- Close the lower end of a ceramic vacuum bottle in a 36 kV switch, and carry the bottle on its copper stem.
- Heights count upward from the flat face of the breaker's terminal.
- Stem: a shoulder 35.8 mm across from 0 to 3.5 mm, then a flange 44 mm across that rests on the cap's inner floor.
- Also on that floor, at 3.5 mm: a bracing cone, flat from 78 to 86.5 mm across, and a shield flange, flat from 92 to 100 mm.
- Above: an alumina tube, its end face 100.8 to 111.2 mm across. An AgCu28 filler ring covers this face, its underside at 15.0 mm once molten, and is brazed near 820 °C.
- Vacuum inside and air at 0.1 N/mm² outside, leak-free for decades.
- Transport shock: 5 g sideways on 4.1 kg, so 200 N and up to 20 N·m.
- 12,000 a year; the complete switch may cost €180.

The hard part is joining a cheap metal to alumina. From 820 °C, a steel rim 106 mm across shrinks about 106 × 800 × 0.00001 = 0.85 mm more than the ceramic. A matched nickel-iron alloy avoids this but costs several times as much, so I use 304L and let the rim yield.

The cap is drawn from 1.5 mm sheet and pierced, then its rim is bored to 0.7 mm over 7.5 mm. I estimate 60 MPa of tension left in the ceramic, to be tested. The side shock adds only 20,000 / (π × 53² × 0.7) = 3 MPa in the thin rim.

At 107 mm outside, the rim stands 2 mm inside each edge of the ceramic's face. The inside corner's 2 mm radius suits drawing and leaves the floor flat to the shield's 100 mm. The stem's flange overlaps the 36 mm hole by 4 mm. Nickel plating lets the AgCu28 wet the steel.

The part in build123d (millimetres):

```python
"""Fixed cap, rim up. Its underside is z = 0, which is 2 mm above the face of the breaker's terminal."""

from build123d import *

CAP_D = 107
FIXED_CAP_H = 13
CAP_T = 1.5
SEAL_T, SEAL_L, SEAL_TAPER = 0.7, 7.5, 1.5  # the cap's thin rim, which yields as it cools on the ceramic
BEND_R = 2  # inside radius of drawn corners
SEAT_D = 36
UP = (Align.CENTER, Align.CENTER, Align.MIN)


def rims(part, level):
    """The round edges at one level of a part, counted from its bottom, smallest first."""
    return part.edges().filter_by(GeomType.CIRCLE).group_by(Axis.Z)[level].sort_by(SortBy.RADIUS)


h = FIXED_CAP_H
hole = SEAT_D

r = CAP_D / 2
with BuildPart() as cup:
    Cylinder(r, h, align=UP)
    fillet(rims(cup, 0), BEND_R + CAP_T)
    offset(amount=-CAP_T, openings=cup.faces().sort_by(Axis.Z)[-1])
    Hole(hole / 2)
    with BuildSketch(Plane.XZ):
        Polygon((r - CAP_T, h), (r - CAP_T, h - SEAL_L - SEAL_TAPER), (r - SEAL_T, h - SEAL_L), (r - SEAL_T, h), align=None)
    revolve(mode=Mode.SUBTRACT)

result = cup.part
```
